- Pivot journal for three drill racks that turn separately on one axis; one on each side of the case.
- Datum: inner face of the case's side wall, which is 0.6 mm sheet.
- Three steel cheeks, each 0.6 mm thick, lie 1.0 to 1.6, 1.9 to 2.5 and 2.8 to 3.4 mm from the wall. Their painted holes measure 5.14 mm.
- A 3.2 mm blind rivet, set from outside, holds the journal to the wall. It squeezes everything between its head and tail, yet the racks must stay free.
- The journal also keeps the cheeks from sliding off inward, and holds the racks together before the rivet goes in.
- Worst load: 75 N across the axis, at the innermost cheek.
- Turns about 100°, by hand, unlubricated.
- 100,000 a year.

The rivet's squeeze has to bypass the cheeks, so the journal is a sleeve longer than the stack. It is 3.6 mm long, and the innermost cheek ends at 3.4 mm, which leaves 0.2 mm free however hard the rivet pulls.

Its 5 mm diameter gives 0.14 mm of play in the painted holes. The worst load bears on 5 x 0.6 = 3 mm² of cheek, 25 MPa. A flange 7.5 mm across and 0.6 mm thick retains the cheeks and gives the rivet's tail a flat seat. The bore is 3.3 mm, an easy fit on the rivet.

C260 brass runs dry against painted steel and doesn't rust. It is also ductile enough to cold head: a slug is squared up, hollowed and flanged in one blow, and the web is pierced out. At this quantity that saves the chips of turning. The shape has no undercut.

The part in FreeCAD (millimetres):

```python
"""Bush. z = 0 on the box's wall."""

import FreeCAD as App
import Part
from FreeCAD import Vector

WIDTH = 105
REAR_HALF = 49.1
RIVET_D = 3.2
BUSH_D = 5
BUSH_FLANGE_D = 7.5
BUSH_FLANGE_T = 0.6
BUSH_PLAY = 0.2
RIVET_HOLE = RIVET_D + 0.1
BUSH_L = WIDTH / 2 - REAR_HALF + BUSH_PLAY

bottom = Vector(0, 0, -BUSH_L - BUSH_FLANGE_T)
length = BUSH_L + BUSH_FLANGE_T

sleeve = Part.makeCylinder(BUSH_D / 2, length, bottom)
flange = Part.makeCylinder(BUSH_FLANGE_D / 2, BUSH_FLANGE_T, bottom)
hole = Part.makeCylinder(RIVET_HOLE / 2, length + 2, bottom - Vector(0, 0, 1))

bush = sleeve.fuse(flange).cut(hole).removeSplitter()

result = bush
Part.show(result)
```
